A servo moves a robot's jaw through a flat pushrod. This piece joins the servo's horn to the rod. Datum: the horn's outer face.
- Horn: nylon, 1.5 mm thick, with a 2.2 mm hole 16 mm from its shaft, reached from behind. Its end is rounded about that hole, 5 mm across.
- Rod: 3 mm acrylic with a reamed 4 mm eye, 9 mm across outside. Its near face must run 3.5 mm from the horn, in line with the jaw's own pin.
- The rod swings on it with about 0.05 mm of play, and must come off without the horn being removed.
- Force across it: up to 8 N, either way.
- Five a year.

The rod runs 3.5 mm away from the horn, so the piece is a pin with a collar of just that length. The collar is 6 mm across, so it covers the full width of the horn's 5 mm end and overhangs its rim by 0.5 mm.

It is turned from free-cutting brass, which runs well in acrylic without oil. The journal is 3.95 mm across and 3.3 mm long, so the 3 mm rod keeps 0.3 mm of side play. An E-clip in a 3.2 mm groove holds the rod, and comes off with pliers. The tip is chamfered to guide the rod on, and the pin is 8.85 mm long in all.

An M2 thread runs right through, and a screw from behind the horn pulls the collar tight. The thread leaves about 0.6 mm of wall under the groove, but the groove lies outside the rod and carries only side play. At the collar, 8 N × 1.65 mm gives 13 N·mm, or about 2 MPa. The joint at the horn's face bears more: 8 N × 5.15 mm gives 41 N·mm. On a foot 5 mm across, about 55 N of clamping keeps the edge from lifting; an M2 screw tightened to 0.05 N·m gives about 125 N, which leaves room for the nylon to settle.

The part in build123d (millimetres):

```python
"""Jaw horn pin."""

from build123d import *

THIN, THICK = 3, 4  # cast acrylic: the rod, and the upright that holds the servo
LEAD_IN = 0.4  # chamfer at a bore or a shaft's end
CLIP = {3.2: (7, 0.6), 4: (9, 0.7)}  # DIN 6799, by its groove: across, thick
RUN = 0.05  # of a turned pin in its reamed hole, and of a clip in its groove
CHIN_SCREW_X = 41
LUG_TOP = -4
SPLINE_TOP = 7.5
HORN_T = 1.5
HORN_TOP = SPLINE_TOP + HORN_T
GAP = 0.3
LINK_BORE = 4
LINK_COLLAR_D, LINK_COLLAR, LINK_CLIP, LINK_TIP = 6, 1, 3.2, 1.4
LINK_JOURNAL = THIN + GAP
UPRIGHT_X = 51  # from the middle of the robot to the inner face of that upright
ARM_X = CHIN_SCREW_X - THIN / 2
JAW_SERVO_X = UPRIGHT_X + THICK + LUG_TOP
JAW_HORN_COLLAR = LINK_COLLAR + JAW_SERVO_X - HORN_TOP - ARM_X  # brings the horn's pin in line with the arm's
CUT = Mode.SUBTRACT


def outline(corners):
    """A figure through corners (x, y), or (x, y, radius) where they are rounded."""
    with BuildSketch() as figure:
        Polygon(*[c[:2] for c in corners], align=None)
        for x, y, *radius in corners:
            if radius:
                fillet(figure.vertices().sort_by_distance((x, y, 0))[0], radius[0])
    return figure.sketch


def clip_groove(d, start):
    """The groove for a DIN 6799 clip: its middle along the pin, its width and its diameter."""
    wide = CLIP[d][1] + RUN
    return start + wide / 2, wide, d


def link_pin_profile(collar):
    radius, length = (LINK_BORE - RUN) / 2, collar + LINK_JOURNAL + CLIP[LINK_CLIP][1] + RUN + LINK_TIP
    return [(LINK_COLLAR_D / 2, 0), (LINK_COLLAR_D / 2, collar), (radius, collar), (radius, length - LEAD_IN), (radius - LEAD_IN, length)]


def turned_piece(profile, bore=0, grooves=()):
    with BuildPart() as part:
        with BuildSketch(Plane.XZ):
            add(outline([(bore / 2, 0), *profile, (bore / 2, profile[-1][1])]))
            for middle, wide, root in grooves:
                with Locations((root / 2, middle)):
                    Rectangle(root, wide, align=(Align.MIN, Align.CENTER), mode=CUT)
        revolve(axis=Axis.Z)
    return part.part


collar = JAW_HORN_COLLAR

result = turned_piece(link_pin_profile(collar), 2, [clip_groove(LINK_CLIP, collar + LINK_JOURNAL)])
```
